Three shafts, one inside another, run through a robot's forearm to its wrist. This part drives the middle one from its motor's pinion. Distances are measured forward from the motors' mounting face.

- Pinion: module 2, 36 teeth, 20° pressure angle, at 59 to 77 mm, with its axis 96 mm from the shafts' axis.
- Shaft: hollow, with a 34.98 mm ground seat from 59.5 mm on; a key 10 mm wide and 6 mm high, 3.7 mm deep in the shaft, lies at 61 to 81 mm.
- A 35 × 62 × 14 mm ball bearing starts at 84 mm. This part must bear on its inner ring only, which is about 43.6 mm across.
- Neighbouring gears leave the space from 58.5 to 84 mm free within 58 mm of the shafts' axis; farther out, a pinion limits it to 83 mm.
- Peak torque 57 N·m, in both directions; up to 2,400 rpm; in grease.
- Needed: 800 a year.

Module 2 at 96 mm centres leaves 96 − 36 = 60 teeth. The peak tooth force is 57 / 0.060 = 950 N, so a face of 16 mm is ample in case-hardened 16MnCr5. It lies at 60 to 76 mm, inside the pinion's length.

The drive reverses all day, and a loose key would hammer. The bore is therefore ground about 0.05 mm under the shaft and pressed on, with the key as a second path for the torque.

In front of the teeth a 56 mm hub carries the bore on to a total of 24 mm, which steadies the wheel. For its last 2 mm the hub steps down to 43 mm, so that it touches the bearing's inner ring and not its seal. The keyway runs right through and can be broached in one pass. But in the 43 mm step a closed keyway leaves only 0.8 mm of wall at its corners, and 0.3 mm at the chamfered end, which hardens right through and can crack when the wheel is pressed on. Over these last 2 mm the keyway is therefore milled open to the outside, 10 mm wide, before hardening. The blank is turned and hobbed before hardening.

CAD program (CadQuery, mm):

```python
"""Bend wheel."""

import math
import cadquery as cq

TIGHT, SLIP = 0.012, 0.02  # a ball bearing has one tight ring, k5 or M6, and one that slips, g6 or H7
PRESS = 0.04  # for a press fit, ground or reamed


class Teeth:
    """Spur teeth about z, between two heights; a tooth stands on +x."""

    def __init__(self, module, count, z0, z1):
        self.module, self.count, self.z0, self.z1 = module, count, z0, z1

    @property
    def pitch_r(self):
        return self.module * self.count / 2

    @property
    def tip_r(self):
        return self.pitch_r + self.module


class Keyway:
    """A DIN 6885 key: its width and height, how deep it lies in the shaft, the shaft's diameter."""

    def __init__(self, width, height, sunk, shaft):
        self.width, self.height, self.sunk, self.shaft = width, height, sunk, shaft

    @property
    def floor(self):
        return self.shaft / 2 - self.sunk

    @property
    def roof(self):
        return self.floor + self.height + 0.3


def polar(r, angle):
    return r * math.cos(angle), r * math.sin(angle)


def even(count, start=0):
    return tuple(start + 360 * k / count for k in range(count))


BEND_BEARING_AT = 84
BACKLASH = 0.08


def involute_half(module, count, r):
    """Half the angle of a tooth at radius r, for a pressure angle of 20 degrees."""
    inv = lambda a: math.tan(a) - a
    base = module * count / 2 * math.cos(math.radians(20))
    return (math.pi / 2 - BACKLASH / module) / count + inv(math.radians(20)) - inv(math.acos(min(base / r, 1)))


def tooth_gaps(t):
    """The gaps of spur teeth, with the root that a hob leaves."""
    tip, depth = 0.38 * t.module, 0.87 * t.module
    offset = math.pi * t.module / 4 + BACKLASH / 2 - depth * math.tan(math.radians(20)) - tip / math.cos(math.radians(20))
    flank = []
    for lean in map(math.radians, (0, 25, 50, 70)):
        along, up = depth * math.tan(lean) + tip * math.sin(lean), t.pitch_r - depth - tip * math.cos(lean)
        flank.append((math.hypot(along, up), math.atan2(along, up) - (depth * math.tan(lean) - offset) / t.pitch_r))
    flank += [(r, math.pi / t.count - involute_half(t.module, t.count, r)) for r in (t.pitch_r + t.module * k for k in (-0.4, 0, 0.6, 1.2))]
    left, right = ([polar(r, s * a) for r, a in flank] for s in (1, -1))
    cutter = (
        cq.Workplane("XY", origin=(0, 0, t.z0))
        .moveTo(*left[0])
        .spline(left[1:], includeCurrent=True)
        .lineTo(*right[-1])
        .spline(right[-2::-1], includeCurrent=True)
        .close()
        .extrude(t.z1 - t.z0)
        .val()
    )
    return cq.Compound.makeCompound([cutter.rotate((0, 0, 0), (0, 0, 1), a) for a in even(t.count, 180 / t.count)])


teeth = Teeth(2, 60, 60, 76)
key = Keyway(10, 6, 3.7, 35)
bore_r = (key.shaft - SLIP - (PRESS + TIGHT)) / 2
hub_r, step_r = 56 / 2, 43 / 2
step_z = BEND_BEARING_AT - 2
lead = 0.5  # a lead-in at every outside corner

profile = [
    (bore_r + lead, teeth.z0),
    (teeth.tip_r - lead, teeth.z0),
    (teeth.tip_r, teeth.z0 + lead),
    (teeth.tip_r, teeth.z1 - lead),
    (teeth.tip_r - lead, teeth.z1),
    (hub_r, teeth.z1),
    (hub_r, step_z - lead),
    (hub_r - lead, step_z),
    (step_r, step_z),
    (step_r, BEND_BEARING_AT - lead),
    (step_r - lead, BEND_BEARING_AT),
    (bore_r + lead, BEND_BEARING_AT),
    (bore_r, BEND_BEARING_AT - lead),
    (bore_r, teeth.z0 + lead),
]

gear = cq.Workplane("XZ").polyline(profile).close().revolve(360, (0, 0), (0, 1))
gear = gear.cut(tooth_gaps(teeth))

hub_keyway = cq.Workplane("XY", origin=(0, 0, teeth.z0)).box(
    key.roof, key.width, BEND_BEARING_AT - teeth.z0, centered=(False, True, False)
)
# Open to the outside through the 43 mm step, where the wall over the keyway would be too thin to harden
opening = cq.Workplane("XY", origin=(0, 0, step_z)).box(
    22, key.width, BEND_BEARING_AT - step_z, centered=(False, True, False)
)

result = gear.cut(hub_keyway).cut(opening)
```
